Between a spraying drone's folding joint and its motor pod runs a straight arm, and this is it. Measured from its inboard end, it sits in a 35.08 mm socket for the first 49 mm and in another of the same bore from 486 mm to a stop at 570 mm. M3 screws enter its side at 18 and 558 mm to keep it from turning. The rotor's axis crosses it at 530 mm, with up to 150 N of lift. Two 4.5 mm wires and a 2 mm lead run inside and rise into the pod at the rotor's axis; the pod has to pull off endways with them in place. Both sockets squeeze the arm with M4 screws, until their 0.8 mm slits close at the lugs' tips. It is exposed to corrosive spray and knocks, and 12,000 a year are needed.

The sockets ask for a round 35 mm outside, and the wires for a hollow inside, so this is drawn tube. I saw it to 570 mm from 6061-T6 and anodise it against the spray.

The wall follows from bending at the mouth of the inboard socket: 150 N × 481 mm = 72 N·m. With a 1 mm wall the section modulus is 883 mm³, so the stress is 82 MPa, under a third of the alloy's yield. The rotor end rises by about 5 mm, and the tube weighs 0.16 kg. The pinch screws could crush so thin a wall, but the sockets' lugs meet once the tube is gripped, and that limits the squeeze.

A 15 mm slot in the top, open at the outboard end and 47.5 mm long, lets the wires rise and lets the pod slide off over them. It lies wholly inside the pod's socket, where little bending is left. Two 3.2 mm holes in the side take the M3 screws.

The model, in FreeCAD:

```python
"""Outer tube."""

import FreeCAD as App
import Part
from FreeCAD import Vector

ROTOR_R = 824
FOLD_R = 288  # joint face of each fold
TUBE_D = 35
TUBE_WALL = 1
BARREL_END = 6
CROSS_X = 24
TUBE_STOP = 40
POD_CROSS_X = 28
WIRE_SLOT = 15  # open to the tube's end, so that the pod pulls off with its leads


def drill(shape, bores):
    """Drills the part."""
    for at, along, d, depth in bores:
        shape = shape.cut(Part.makeCylinder(d / 2, depth, at, along))
    return shape


OUTER_L = ROTOR_R + TUBE_STOP - FOLD_R - BARREL_END
OUTER_HOLES = [(Vector(x, TUBE_D / 2, 0), Vector(0, -1, 0), 3.2, 3) for x in (CROSS_X - BARREL_END, OUTER_L - TUBE_STOP + POD_CROSS_X)]


def tube(d, wall, length, holes=()):
    """A tube along x from the origin."""
    along = Vector(1, 0, 0)
    piece = Part.makeCylinder(d / 2, length, Vector(0, 0, 0), along)
    piece = piece.cut(Part.makeCylinder(d / 2 - wall, length, Vector(0, 0, 0), along))
    return drill(piece, holes)


arm = tube(TUBE_D, TUBE_WALL, OUTER_L, OUTER_HOLES)

slot_x = OUTER_L - TUBE_STOP
slot_r = WIRE_SLOT / 2
a = Vector(slot_x, -slot_r, 0)
b = Vector(OUTER_L + TUBE_STOP, -slot_r, 0)
c = Vector(OUTER_L + TUBE_STOP, slot_r, 0)
d = Vector(slot_x, slot_r, 0)
slot = Part.Wire([
    Part.LineSegment(a, b).toShape(),
    Part.LineSegment(b, c).toShape(),
    Part.LineSegment(c, d).toShape(),
    Part.Arc(d, Vector(slot_x - slot_r, 0, 0), a).toShape(),
])
arm = arm.cut(Part.Face(slot).extrude(Vector(0, 0, TUBE_D)))

result = arm
Part.show(result)
```
